100,000 a year of the upper shell for a small toy rover that looks like a car with a cabin. It carries a camera head on a neck, and a solar panel. Datum: x forward from the panel mast's axis, y left, z up from the floor.

- The chassis rim is stepped: z 11.8 behind x 0.5, z 8.8 ahead of x 3, and up to z 9.9 over the front axle at x 23.
- Chassis sockets for 3 mm pegs: x 28.6 and −29, y 0, tops at z 8.5.
- Neck: 4 mm peg, 2.8 long, at x 35, seat at z 17.6. It must stay when the head is turned or pulled off.
- Mast plug: 6.6 mm, 6 long, flat at y −2.7, shoulder at z 30.8. The panel's two leads and their plug, 4.2 × 3 mm, drop through its socket to the drive module.
- Drive module below: top at z 17.2; pegs of 4 mm at x −12 and 3 mm at x 9, removable by hand.
- Tail planes: tabs 4.8 × 2.2 mm at x −36.5, y ±13.2, z 19.4.
- Wheel rims start at y ±19. The hubs reach in to y ±15.8 in front and ±11 behind; their tops come to z 9.6 in front and, with the rear axle's float, z 11.1 behind.

The cabin does two jobs: it gives the rover its look, and it lifts the mast's socket to z 30.8, above the drive module. I make hull and cabin as one ABS shell with 1.3 mm walls, parted along the stepped seam.

Windows on the cabin's flanks lie across the draw, so side cores form them, 0.22 mm deep. Loose window pieces would cost more than the cores at this volume. Roof lines, windscreen and badge face upward and need none. The ring line on each tail nozzle runs up to the tail plane's seat at z 19.4, and needs no core either: if it stopped at z 18, its upper end would catch in the draw by 0.2 mm.

The neck stands on the sloping nose, where the skin alone is too thin for a 2.8 mm peg. A block of plastic behind the skin backs its socket. The ribs there are 0.06 mm tight, like the mast's, so that the head comes off before the neck does. The module's sockets are only 0.03 mm tight, to let it out.

The neck's block is 6.7 mm square, which leaves 1.3 mm round the socket, as much as the walls have. If it ran back into the front post, 6 mm of solid plastic would leave a sink mark in the windscreen and slow the cooling. Ahead of the socket, where the block meets the slope of the nose, the plastic is still about 2 mm thick, and a faint sink mark may show at the badge.

Round posts would meet the roof 3.9 mm thick, and sink it too. So each post has three ribs, 0.65 mm thick at the peg's tip and 0.8 mm at the roof. They run on through the peg, because a round peg under them would lock the core in. Their draft is only a quarter of a degree, so the steel between them must be polished along the draw. Each rib presses on one of the three crush ribs in the chassis socket, of which one stands on the socket's −y side. It covers five sixths of that rib's width, so the pegs hold about a sixth less than round ones.

The shell stays within y ±16.3, 2.7 mm inside the wheels' rims. The rear hubs run under it, and stay 0.7 mm below the seam at the top of their float.

CAD program (CadQuery, mm):

```python
"""Short body."""

import math
import cadquery as cq

WALL = 1.3
RIB = 1.1
DRAFT = 1.0
SLOPE = math.tan(math.radians(DRAFT))
LINE_W, LINE_DEEP = 0.5, 0.22  # engraved panel lines
PEG_D, SMALL_PEG_D, PEG_L, BOSS_D, POST_OVER = 4, 3, 2.8, 6.7, 0.5
PEG_PLAY, CRUSH_W, EASY, TIGHT, FIRM = 0.12, 0.8, 0.03, 0.04, 0.06
POST_GAP = 0.1  # a shell's posts stop short of their towers, so that its seam shuts
POST_RIB, POST_DRAFT = 0.65, 0.25  # a post's three ribs: thickness at the peg's tip, and draft, which makes it 0.8 at the roof
LEAD_IN = 0.3
UP = (0, 0, 1)
DOWN = (0, 0, -1)
LEFT = (0, 1, 0)
SIDES = (1, -1)
BOX_TOP = 17.2
MOUNTS = [(-2, PEG_D), (19, SMALL_PEG_D)]  # x from MODULE_X, and size, of the pegs by which the drive module plugs into this shell: one way round only, with 32 N
MODULE_X = -10  # the drive module's own origin, at its drive axle
MAST_D = 8.5
MAST_PLUG_D, MAST_PLUG_L, MAST_FLAT = 6.6, 6, 0.6  # a firm peg, keyed by its flat: 20 N in and out
ROVER_MAST_Z = 30.8
TAIL_SEAT = (-36.5, 13.2, 19.4)  # where the left tail plane plugs in
NOZZLE = [(-42, 10.2, 16.2, 0, 20, 3), (-36, 10.1, 16.3, 0, 20.2, 3), (-30, 10.6, 14.6, 0, 18.5, 3)]
TAIL_TAB_L, TAIL_TAB_W = 4.8, 2.2  # a flat tab, so that the plane cannot swivel
NOZZLE_RING_X, TOWER_Z, REAR_POST_X = -35.6, 8.5, -29
SHORT_AXLE_X = 23
SHORT_BASE = 8
SHORT_TOP, SHORT_SILL = 11.8, 8.8
SHORT_SEAM = [(-70, SHORT_TOP), (0.5, SHORT_TOP), (3, SHORT_SILL),
              *((SHORT_AXLE_X + u, SHORT_SILL + v) for u, v in ((-3, 0), (-2, 1.1), (2, 1.1), (3, 0))), (70, SHORT_SILL)]
SHORT_HULL = [(-37.5, 14, 18.4, 5), (-28, 15.3, 19.8, 5.5), (-10, 15.6, 20.6, 5.5), (10, 15.7, 21, 5), (22, 15.7, 20.4, 4.4),
              (31, 15.2, 18.4, 4), (36.5, 14.2, 15.6, 3.8), (39.4, 12.8, 12.4, 3.8)]
SHORT_CABIN = [(-36, 5, 20.4, 2.6), (-25, 7.6, 25.8, 3), (-10, 9.2, 29.6, 3.8), (0, 9.5, 30.6, 4), (13, 9.6, 31, 4), (22, 9.6, 29.2, 4.2),
               (30, 8.6, 25, 4), (36, 6.6, 19.4, 3.4), (40, 4.9, 14.8, 3), (41.8, 3.2, 11.4, 2.8)]
SHORT_POSTS = [(x, 0, TOWER_Z) for x in (28.6, REAR_POST_X)]
CABIN_WINDOWS = [[(30, 20.6), (24.6, 21.4), (26.4, 24.2)], [(23.4, 21.6), (16.8, 22), (16, 28.2), (21, 27.2), (25.2, 24.9)],
                 [(15.6, 22), (7.4, 22), (8, 28.4), (14.8, 28.3)]]
LAMP_X, PILLAR_X = 38.9, 5.6
ROOF_RAIL, NOSE_CREASE = [(5, 10), (-6, 9.7), (-15.6, 9.1)], [(32, 4.5), (35.5, 4), (38.8, 2.6)]
NECK_X = 35
NECK_Z = 17.6
NECK_TOP_D = 4.4


def outline(points, r=0.0):
    """A closed face through (u, v) corners, all rounded by r."""
    face = cq.Face.makeFromWires(cq.Wire.makePolygon([cq.Vector(p) for p in points], close=True))
    return face.fillet2D(r, face.Vertices()) if r else face


def oblong(u0, u1, v0, v1, r=0.0):
    return outline([(u0, v0), (u1, v0), (u1, v1), (u0, v1)], r)


def both_sides(half):
    """The corners of one side, followed by their mirror images in v."""
    return [*half, *((u, -v) for u, v in half[::-1])]


def stroke(points, width=LINE_W):
    """A line of that width through (u, v) points, as a face."""
    spots = [cq.Vector(*p) for p in points]
    ways = [(b - a).normalized() for a, b in zip(spots, spots[1:])]
    mitres = [(a + b).cross(cq.Vector(*UP)) * (width / 2 / (1 + a.dot(b))) for a, b in zip(ways[:1] + ways, ways + ways[-1:])]
    return outline([p + m for p, m in zip(spots, mitres)] + [p - m for p, m in zip(spots, mitres)][::-1])


def prism(face, axis, start, end, draft=0.0):
    """The face, drawn in (x, y) for axis "z", (x, z) for "y" and (y, z) for "x", run from start to end; it narrows by the draft."""
    way = cq.Vector(*(float(axis == name) for name in "xyz"))
    plane = cq.Plane.named({"z": "XY", "y": "XZ", "x": "YZ"}[axis], (way * start).toTuple())
    return cq.Solid.extrudeLinear(face.moved(plane.location), way * (end - start), draft)


def stand(shape, at, way):
    """Moves a shape from the origin to a point, upright or turned over to hang down."""
    return shape.moved(cq.Location(at, (0, 1, 0), 0 if way == UP else 180))


def turned(profile, at=(0, 0, 0), way=UP):
    """A solid of revolution from (radius, height) corners, standing at a point."""
    return stand(cq.Workplane("XZ").polyline(profile).close().revolve(360, (0, 0, 0), (0, 1, 0)).val(), at, way)


def rod(at, way, d, length, draft=0.0):
    if not draft:
        return cq.Solid.makeCylinder(d / 2, length, cq.Vector(*at), cq.Vector(*way))
    return cq.Solid.makeCone(d / 2, d / 2 - length * math.tan(math.radians(draft)), length, cq.Vector(*at), cq.Vector(*way))


def peg(at, way, d=PEG_D, length=PEG_L, root=0.5):
    """A peg with a lead-in, sunk by root into what carries it."""
    return turned([(0, -root), (d / 2, -root), (d / 2, length - LEAD_IN), (d / 2 - LEAD_IN, length), (0, length)], at, way)


def ribbed_pin(d, tight, grip, flat=0.0):
    """A core pin on +z, whose three grooves leave the socket's crush ribs. For a keyed peg it has a flat toward -y, with a rib at each side."""
    rib = (d - tight) / 2
    groove = prism(oblong(-CRUSH_W / 2, CRUSH_W / 2, -d, 0), "z", 0, grip).cut(rod((0, 0, 0), UP, 2 * rib, grip))
    first = [groove]
    if flat:
        v = flat - (d + PEG_PLAY) / 2
        lean = grip * math.tan(math.radians(0.7 * DRAFT))
        first = [prism(outline([(-d, 0), (v - lean, 0), (v, grip), (-d, grip)]), "x", -d, d),
                 *(prism(oblong(s * d / 6, s * (d / 6 + CRUSH_W), -d, flat - rib), "z", 0, grip) for s in SIDES)]
    mouth = turned([(0, -0.1), (rib + 0.3, -0.1), (rib - 0.05, 0.25), (0, 0.25)])
    others = [groove.moved(cq.Location((0, 0, 0), (0, 0, 1), 120 * s)) for s in SIDES]
    return rod((0, 0, grip), DOWN, d + PEG_PLAY, grip, -0.7 * DRAFT).cut(*first, *others).fuse(mouth)


def peg_hole(at, way, depth, peg_d, tight):
    """The core pin of a socket: ribbed where it grips, drafted beyond."""
    grip = depth if depth < PEG_L + 1 else PEG_L + 0.2
    pin = ribbed_pin(peg_d, tight, grip)
    if depth > grip:
        pin = pin.fuse(rod((0, 0, grip), UP, peg_d - 0.2, depth - grip, DRAFT))
    return stand(pin, at, way)


def ribbed_slot(u0, u1, v0, v1, ribs):
    """The outline of a slot for a flat tab of that size: it is wider than the tab, but for a pair of crush ribs at each u."""
    clear, tight = (v1 - v0 + PEG_PLAY) / 2, (v1 - v0 - TIGHT) / 2
    side = [(u0, clear), *((u + du, v) for u in ribs for du, v in ((-0.7, clear), (-0.4, tight), (0.4, tight), (0.7, clear))), (u1, clear)]
    return outline(both_sides(side)).moved(cq.Location((0, (v0 + v1) / 2, 0)))


def boss(at, way, length, d=BOSS_D):
    """A boss that is d across at its free end and thickens toward its root."""
    return rod(at, way, d, length, -0.7 * DRAFT)


def section(x, y0, y1, top, n, mid, slope, tilt):
    """The outline across x: y0 to y1 wide at height mid, from which it rises to top; n is 2 for an ellipse and 6 for nearly square."""
    y, half, high = (y0 + y1) / 2, (y1 - y0) / 2, top - mid
    lean = min(slope * high, 0.6 * half)
    turns = [k * math.pi / 200 for k in range(201)]
    rise = [math.sin(t) ** (2 / n) if 0 < k < 200 else 0 for k, t in enumerate(turns)]
    fine = [(y + (half - lean * r) * math.copysign(abs(math.cos(t)) ** (2 / n), math.cos(t)), mid + high * r) for t, r in zip(turns, rise)]
    run = [0]
    for a, b in zip(fine, fine[1:]):
        run.append(run[-1] + math.dist(a, b))
    between = []
    for k in range(1, 12):
        s = run[-1] * k / 12
        i = sum(length <= s for length in run) - 1
        between.append([a + (b - a) * (s - run[i]) / (run[i + 1] - run[i]) for a, b in zip(fine[i], fine[i + 1])])
    ways = [cq.Vector(way * tilt * high, -lean, way * high).normalized() * (run[-1] / 12) for way in SIDES]
    arch = cq.Edge.makeSpline([cq.Vector(x + tilt * (v - mid), u, v) for u, v in (fine[0], *between, fine[-1])],
                              ways, parameters=list(range(13)), scale=False)
    return cq.Wire.assembleEdges([arch, cq.Edge.makeLine(cq.Vector(x, y0, mid), cq.Vector(x, y1, mid))])


def domed(end, row, depth, mid):
    """Rows that round off the stretch from an end toward the next row, over that depth."""
    rows = []
    for f in (0.1, 0.22, 0.35, 0.5, 0.65, 0.8, 0.9, 0.97, 1):
        t = depth * (1 - math.sqrt(1 - f * f)) / abs(row[0] - end[0])
        x, y0, y1, z0, z1, n = (u + (v - u) * t for u, v in zip(end, row))
        y = (y0 + y1) / 2
        rows.append((x, y + (y0 - y) * f, y + (y1 - y) * f, mid + (z0 - mid) * f, mid + (z1 - mid) * f, n))
    return rows


def even(rows, count):
    """Rows at even steps, on curves that pass through the given ones and never overshoot them."""
    steps = [math.hypot(b[0] - a[0], max(abs(v - u) for u, v in zip(a[1:5], b[1:5]))) for a, b in zip(rows, rows[1:])]
    rates = [[(v - u) / h for u, v in zip(a, b)] for a, b, h in zip(rows, rows[1:], steps)]
    slopes = [rates[0], *([2 * p * q / (p + q) if p * q > 0 else 0 for p, q in zip(a, b)] for a, b in zip(rates, rates[1:])), rates[-1]]
    out = []
    for i in range(count):
        s, k = i * sum(steps) / (count - 1), 0
        while k < len(steps) - 1 and s > steps[k]:
            s, k = s - steps[k], k + 1
        t, h = s / steps[k], steps[k]
        out.append([(1 + 2 * t) * (1 - t) ** 2 * a + t * (1 - t) ** 2 * h * p + t * t * (3 - 2 * t) * b + t * t * (t - 1) * h * q
                    for a, b, p, q in zip(rows[k], rows[k + 1], slopes[k], slopes[k + 1])])
    return out


def near(table):
    """Each row between its neighbours."""
    return zip(table[:1] + table[:-1], table, table[1:] + table[-1:])


def body(rows, mid, wall=0.0, ends=(0, 0), count=22):
    """A smooth solid along x through rows (x, y0, y1, z0, z1, n), which stands on its widest line, at height mid, and has draft upward.

    ends: the depth of a dome at the first and the last row.
    wall: the room inside instead, which reaches past mid; at its ends it stops a wall short.
    """
    if wall:
        rows = [(r[0], *(r[i] + wall * math.hypot(1, (b[i] - a[i]) / (b[0] - a[0])) * (1 if i % 2 else -1) for i in range(1, 5)), r[5])
                for a, r, b in near(rows)]
    for way, depth in zip(SIDES, ends):
        first, *rest = rows[::way]
        first = (first[0] + way * wall, *first[1:])
        rows = ((domed(first, rest[0], max(depth - wall, 1), mid) if depth else [first]) + rest)[::way]
    sections = []
    for k, (a, r, b) in enumerate(near(even(rows, count))):
        x, y0, y1, _, top, n = r
        steep = min(math.hypot(1, max(abs(b[1] - a[1]), abs(b[2] - a[2])) / (b[0] - a[0])), 4)
        sections.append(section(x, y0, y1, top, n, mid - wall / 4, 1.5 * SLOPE * steep, SLOPE * (1 - 2 * k / (count - 1))))
    return cq.Solid.makeLoft(sections)


def crowned(rows):
    """Rows (x, half width, top, n) of a body that stands on its widest line."""
    return [(x, -half, half, 0, top, n) for x, half, top, n in rows]


def tube(at, way, length, peg_d, tight):
    """A socket for a peg: a boss that is cored down to the wall."""
    return boss(at, way, length, BOSS_D - PEG_D + peg_d).cut(peg_hole(at, way, length + 1, peg_d, tight))


def post(x, y, z, top):
    """Hangs from an upper shell, at the height top; its peg enters a tower of the lower shell at z.

    Three grooves, open below, leave post and peg three ribs, each toward a crush rib of the tower's socket.
    """
    shoulder, inner = (x, y, z + POST_GAP), POST_RIB / math.sqrt(3)
    outer = inner + 4 / math.sqrt(3)
    groove = prism(outline([(0, inner), (4, outer), (-4, outer)]), "z", z - PEG_L, ROVER_MAST_Z + 3, POST_DRAFT)
    whole = rod(shoulder, UP, SMALL_PEG_D + POST_OVER, top - z, -0.8 * DRAFT).fuse(peg(shoulder, DOWN, SMALL_PEG_D))
    return whole.cut(*(groove.moved(cq.Location((x, y, 0), (0, 0, 1), 120 * k)) for k in range(3)))


def beneath(seam):
    """All that lies under a seam of (x, z) corners."""
    return prism(outline([*seam, (seam[-1][0], -40), (seam[0][0], -40)]), "y", -60, 60)


def group(*solids):
    """Several solids on one workplane."""
    return cq.Workplane("XY").newObject(list(solids))


def other_side(shape):
    return shape.mirror("XZ")


def on_both_sides(*solids):
    return group(*solids, *map(other_side, solids))


def engraving(faces, axis, start, end, under):
    """What sinks the faces into a curved surface, as far as the body under it."""
    return [solid for face in faces for solid in prism(face, axis, start, end).cut(*under).Solids()]


def hull(wall):
    return body(crowned(SHORT_HULL), SHORT_BASE, wall)


def cabin(wall):
    return body(crowned(SHORT_CABIN), SHORT_BASE, wall)


def valleys(d):
    """Between the nose and the wings."""
    return group(*(rod((44, s * 4.4, 9.8), (-15, s * 3.6, 11), d, 26) for s in SIDES))


lamp = body([(y, -1.6, 1.6, 0, 11.9, 2.6) for y in (6.9, 9.4, 11.9)], SHORT_BASE, ends=(1.2, 1.2), count=12)
lamp = lamp.moved(cq.Plane(origin=(LAMP_X, 0, 0), xDir=LEFT, normal=UP).location)
seat = (NECK_X, 0, NECK_Z)
# round the neck's socket, no thicker than the walls
backing = prism(oblong(NECK_X - BOSS_D / 2, NECK_X + BOSS_D / 2, -BOSS_D / 2, BOSS_D / 2, 2), "z", NECK_Z - PEG_L - RIB, ROVER_MAST_Z, -DRAFT)

# the hollow shell, with nozzles and seats for the tail planes, sockets for module and mast, and posts for the chassis
x, y, z = TAIL_SEAT
nozzle, under_nozzle = (body(NOZZLE, SHORT_BASE, wall, ends=(2.5, 0), count=14) for wall in (0, LINE_DEEP))
hollow = prism(oblong(x - 3.4, x + 3, y - 1.5, y + 1.5, 1), "z", SHORT_BASE, z - PEG_L - 0.2, DRAFT)
tail_block = prism(oblong(x - 3, x + 2.4, y - 2.3, y + 5, 0.5), "z", z - PEG_L - 0.2, z + 3, -DRAFT)
inside = [tube((MODULE_X + px, 0, BOX_TOP), UP, 16, d, EASY) for px, d in MOUNTS] + [post(*at, ROVER_MAST_Z + 2) for at in SHORT_POSTS]
inside += [rod((0, 0, ROVER_MAST_Z - MAST_PLUG_L), UP, MAST_D + 0.3, 8, -DRAFT), backing, tail_block, other_side(tail_block)]
room = cq.Workplane(obj=hull(WALL)).cut(valleys(4 + 2 * WALL)).union(group(cabin(WALL))).cut(group(*inside))
# the keyed socket for the mast, open below: the lead and its plug drop through it
mast_hole = stand(ribbed_pin(MAST_PLUG_D, FIRM, MAST_PLUG_L + 0.1, MAST_FLAT), (0, 0, ROVER_MAST_Z), DOWN)
slot = ribbed_slot(x - TAIL_TAB_L / 2, x + TAIL_TAB_L / 2, y - TAIL_TAB_W / 2, y + TAIL_TAB_W / 2, (x - 1.2, x + 1.2))
# up to the tail plane's seat, so that no upper end catches in the draw
ring = engraving([stroke([(NOZZLE_RING_X, SHORT_BASE), (NOZZLE_RING_X, z)])], "y", y + 1.6, y + 5, [under_nozzle])

shell = (
    cq.Workplane(obj=hull(0))
    .cut(valleys(4))
    .union(group(cabin(0), lamp, other_side(lamp), nozzle, other_side(nozzle)))
    .union(group(rod((0, 0, ROVER_MAST_Z), DOWN, MAST_D + 0.7, 1.5, -DRAFT)))
    .cut(group(rod((0, 0, ROVER_MAST_Z), UP, MAST_D + 0.4, 2)))
    .cut(group(*room.vals(), hollow, other_side(hollow)))
    .cut(group(beneath(SHORT_SEAM), mast_hole))
    .union(group(*(post(*at, 18) for at in SHORT_POSTS)))
    .cut(on_both_sides(prism(oblong(x - 4, x + 4, y - 2.2, y + 4), "z", z, z + 3)))
    .cut(on_both_sides(prism(slot, "z", z, z - PEG_L - 0.3)))
    .cut(on_both_sides(*ring))
    .cut(group(rod(seat, UP, NECK_TOP_D, 8, -DRAFT), peg_hole(seat, DOWN, PEG_L, PEG_D, FIRM)))
)

glass, skin = cabin(LINE_DEEP), hull(LINE_DEEP)
windows = engraving([outline(w, 0.4) for w in CABIN_WINDOWS], "y", 5.5, 11, [glass])
doors = engraving([stroke([(4.5, 9.5), (4.5, 22)])], "y", 11, 17, [skin])
pillar = engraving([oblong(PILLAR_X, PILLAR_X + LINE_W, -10, 10)], "z", 21.6, 32, [glass])
lines = [stroke([(u, s * v) for u, v in line], width) for line, width in ((ROOF_RAIL, 0.9), (NOSE_CREASE, LINE_W)) for s in SIDES]
# badge, grille and windscreen
front = [oblong(37.9, 39.3, -1.2, 1.2), oblong(40.6, 41.2, -2.2, 2.2), outline(both_sides([(22.5, 5), (31.5, 3.6)]), 1)]

result = (
    shell
    .cut(on_both_sides(*windows))
    .cut(on_both_sides(*doors))
    .cut(group(*pillar))
    .cut(group(*engraving(lines, "z", 12, 28, [glass, skin])))
    .cut(group(*engraving(front, "z", 10.6, 32, [glass])))
)
```
